- Inner length of the left aileron of a 1.6 m UAV. It takes the servo's push for the whole surface.
- Distances out from the centreline; depths behind the hinge line; mm.
- It runs from 381 to 532 out. The trailing edge lies 77 behind the hinge inboard and 69 outboard, and the skins continue the wing's.
- The fixed wing ends 0.6 ahead of the hinge line. Travel is 20° each way.
- Two hinge leaves, 25 x 20 x 0.3, at 402 and 485 out, half their 25 length in this piece.
- Control horn at 510 out: its tang is 2 thick, lies 11 to 18 behind the hinge and enters from below to 1.8 above the hinge line.
- The outer length joins at 532 out on two 2 x 8 pins, 20 and 36 behind the hinge. A 3 mm hole between them, 28 behind the hinge, joins the rooms inside the two lengths.
- Hinge moment: 0.085 N m in flight, with the servo stalled 0.30 N m at neutral and 0.35 N m at full throw.
- Outdoors in sun; 50 a year.

Mass behind a hinge is unwelcome, so this is a hollow shell of 0.9 mm ASA, closed by a rib at each end. It is printed standing on the rib that meets the outer length, which gives a flat face for the glue.

The horn brings the full 0.35 N m of a stalled servo into one spot. A block 5.6 mm thick and about 19 mm long ties both skins together there, with a slot for the tang. Glue is run in from above through a 2 mm hole.

The nose starts 0.6 mm behind the hinge line and is bevelled by 18° above and below, so the surface can swing past the wing. Each leaf enters a slot in a flat block that grows out of the nose wall on a slope, so it prints without support. Two blocks from skin to skin hold the pins.

The inboard rib has a vent, 28 mm behind the hinge and midway between the skins, which opens into the 1 mm gap beside the fixed wing. Without it, once the outer length is glued on, the hole between the two lengths only leads from one closed room to the other. From 20 to 60 °C in the sun the air inside then gains 101 x 40 / 293 = 14 kPa, which pushes each skin of this piece outward with about 120 N. The rib is printed last, as a bridge from skin to skin, and the rim of a round hole would hang in the air. So the vent is a slot 3 mm wide and 7 mm high, which reaches almost from one skin to the other.

The part in CadQuery (millimetres):

```python
"""Left aileron inner. x runs aft from the wing's leading edge, y to the right from the centreline, z up.
The hinge line lies at x = 151.5, z = 131.3. The right piece is built first and mirrored, so the left one lies at negative y."""

import math
import cadquery as cq

WALL = 0.9
RIB = 0.9  # end ribs printed with a segment, three layers thick
GLUE = 0.1  # bond line
PIN_D, PIN_L, PIN_SUNK = 2, 8, 0.4  # carbon pins that line up glued pieces, and the hole's spare depth past each end
FAR = 400  # reaches past any section
WING_Z = 130
CENTRE_CHORD, WING_TAPER = 249.5, 0.055
CENTRE_DROP, WASHOUT = 11, 0.012  # the trailing edge lies this far under the leading edge, and rises outward
WING_FOIL = ((0.165, 0.24, 0.185, 0.16), (-0.115, -0.03, -0.04, -0.01))  # upper and lower shape terms of a 10% flat-bottomed section
EDGE_T = 0.9  # trailing edges are two beads thick
AILERON_Y0, AILERON_SPLIT, AILERON_GAP = 380, 532, 1
AILERON_X, AILERON_Z, AILERON_HORN_Y = 151.5, 131.3, 510
AILERON_LEAVES, AILERON_PINS = (-108, -25), (20, 36)  # from the horn, from the hinge
HINGE_GAP = 1.2
NOSE_BEVEL = 18
NOSE_ROUND = 1
LEAF_L, LEAF_W, LEAF_T, LEAF_POCKET_T, LEAF_RAMP = 25, 20, 0.3, 2.4, 25
HORN_T, TANG_X0, TANG_X1, TANG_TOP = 2, 11, 18, 1.8
GLUE_HOLE_D = 2
VENT_W, VENT_H = 3, 7  # slot in the inboard rib

AILERON_HINGE = (AILERON_X, AILERON_HORN_Y, AILERON_Z)


def tan(degrees):
    return math.tan(math.radians(degrees))


def curve(point, t0, t1, steps):
    """A spline through point(t), with its true direction at both ends."""
    ts, dt = [t0 + (t1 - t0) * k / steps for k in range(steps + 1)], (t1 - t0) / steps * 1e-3
    ends = [(point(t0 + dt) - point(t0)) * 1e3, (point(t1) - point(t1 - dt)) * 1e3]
    return cq.Edge.makeSpline([point(t) for t in ts], tangents=ends, parameters=list(range(steps + 1)), scale=False)


def wing_chord(y):
    return CENTRE_CHORD - WING_TAPER * y


def skin_z(y, x, side):
    """Height of the upper (side 1) or lower (-1) skin at x."""
    chord = wing_chord(y)
    f = min(max(x / chord, 0), 1)
    shape = sum(term * math.comb(3, k) * f**k * (1 - f) ** (3 - k) for k, term in enumerate(WING_FOIL[side < 0]))
    return WING_Z + (WASHOUT * y - CENTRE_DROP + side * EDGE_T / 2) * f + chord * math.sqrt(f) * (1 - f) * shape


def mean_z(y, x):
    return (skin_z(y, x, 1) + skin_z(y, x, -1)) / 2


def foil(y, wall=0.0, nose=3):
    """The section's outline or, with a wall, that of the room inside it, which leaves nose and trailing edge solid."""
    chord = wing_chord(y)

    def point(t, side):
        x = chord * t * t
        slope = (skin_z(y, x + 0.01, side) - skin_z(y, x, side)) / 0.01
        return cq.Vector(x, y, skin_z(y, x, side) - side * wall * math.hypot(1, slope))

    t0, t1 = (math.sqrt(nose / chord) if wall else 0), 1
    while wall and point(t1, 1).z - point(t1, -1).z < 0.6:
        t1 -= 0.001
    upper = curve(lambda t: point(t, 1), t0, t1, 8)
    lower = curve(lambda t: point(t, -1), t0, t1, 8)
    edges = [upper, cq.Edge.makeLine(upper.endPoint(), lower.endPoint()), lower]
    if wall:
        edges.append(cq.Edge.makeLine(lower.startPoint(), upper.startPoint()))
    return cq.Wire.assembleEdges(edges)


def panel(y0, y1, wall=0.0):
    return cq.Workplane(obj=cq.Solid.makeLoft([foil(y0, wall), foil(y1, wall)], True))


def bevelled_nose(back):
    """All that lies ahead of a control surface's bevelled nose, or of a face that far behind it."""
    x, flat, high = HINGE_GAP / 2 + back, LEAF_POCKET_T / 2 + 0.2, 30
    lean = x + (high - flat) * tan(NOSE_BEVEL)
    outline = [(-FAR, high), (lean, high), (x, flat), (x, -flat), (lean, -high), (-FAR, -high)]
    return cq.Workplane("XZ", origin=AILERON_HINGE).polyline(outline).close().extrude(FAR, both=True)


def leaf_pocket(y):
    """A flat block round a leaf. It grows out of the hinge's wall from the print bed's side, which is outboard."""
    deep, half = LEAF_L / 2 + 1.6, LEAF_W / 2 + 1.6
    outline = [(0, -half), (deep, -half), (deep, half), (0, half + LEAF_RAMP)]
    return (
        cq.Workplane("XY", origin=(AILERON_X, AILERON_HORN_Y + y, AILERON_Z))
        .polyline(outline)
        .close()
        .extrude(LEAF_POCKET_T / 2, both=True)
    )


y0, y1 = AILERON_Y0 + AILERON_GAP, AILERON_SPLIT
vent_x = AILERON_X + sum(AILERON_PINS) / 2
pin_places = [(AILERON_X + x, AILERON_SPLIT, mean_z(AILERON_SPLIT, AILERON_X + x)) for x in AILERON_PINS]

# The room inside, closed by a rib at each end
room = panel(y0 + RIB, y1 - RIB, WALL).cut(bevelled_nose(WALL + 0.05))
for y in AILERON_LEAVES:
    room = room.cut(leaf_pocket(y))

# Blocks from skin to skin, one round each pin
for place in pin_places:
    room = room.cut(cq.Workplane("XY", origin=place).box(PIN_D + 3, PIN_L + 3, 24))

tang_block = cq.Workplane("XY", origin=AILERON_HINGE).box(TANG_X1 + 2, HORN_T + 3.6, 40, centered=(False, True, True))
room = room.cut(tang_block)

surface = panel(y0, y1).cut(bevelled_nose(0))
surface = (
    surface.edges()
    .filter(lambda e: e.Center().x < AILERON_X + 5)
    .edges(">Z or <Z")
    .fillet(NOSE_ROUND)
)
surface = surface.cut(room)

leaf_slots = (
    cq.Workplane("XY", origin=AILERON_HINGE)
    .pushPoints([(0, y) for y in AILERON_LEAVES])
    .box(LEAF_L + 2 * GLUE, LEAF_W + 0.6, LEAF_T + 2 * GLUE)
)
surface = surface.cut(leaf_slots)

for place in pin_places:
    pin_hole = cq.Workplane("XZ", origin=place).circle(PIN_D / 2 + GLUE).extrude(PIN_L / 2 + PIN_SUNK, both=True)
    surface = surface.cut(pin_hole)

vent = cq.Workplane("XZ", origin=(vent_x, AILERON_SPLIT, AILERON_Z - 0.8)).circle(3 / 2).extrude(3, both=True)
surface = surface.cut(vent)

# The slot for a horn's tang, and the hole in the upper skin through which glue is run into it
tang_x = AILERON_X + (TANG_X0 + TANG_X1) / 2
tang_slot = (
    cq.Workplane("XY", origin=(tang_x, AILERON_HORN_Y, AILERON_Z - 20))
    .rect(TANG_X1 - TANG_X0 + 2 * GLUE, HORN_T + 2 * GLUE)
    .extrude(20 + TANG_TOP + 0.3)
)
glue_hole = cq.Workplane("XY", origin=(tang_x, AILERON_HORN_Y, AILERON_Z)).circle(GLUE_HOLE_D / 2).extrude(20)
surface = surface.cut(tang_slot).cut(glue_hole)

# The slot in the inboard rib that airs both lengths. It reaches almost from skin to skin, so that the rib bridges on either side of it as it is printed.
end_vent = cq.Workplane("XY", origin=(vent_x, y0 - 1, mean_z(y0, vent_x))).box(
    VENT_W, RIB + 1.5, VENT_H, centered=(True, False, True)
)
piece = surface.cut(end_vent)

result = piece.mirror("XZ")
```
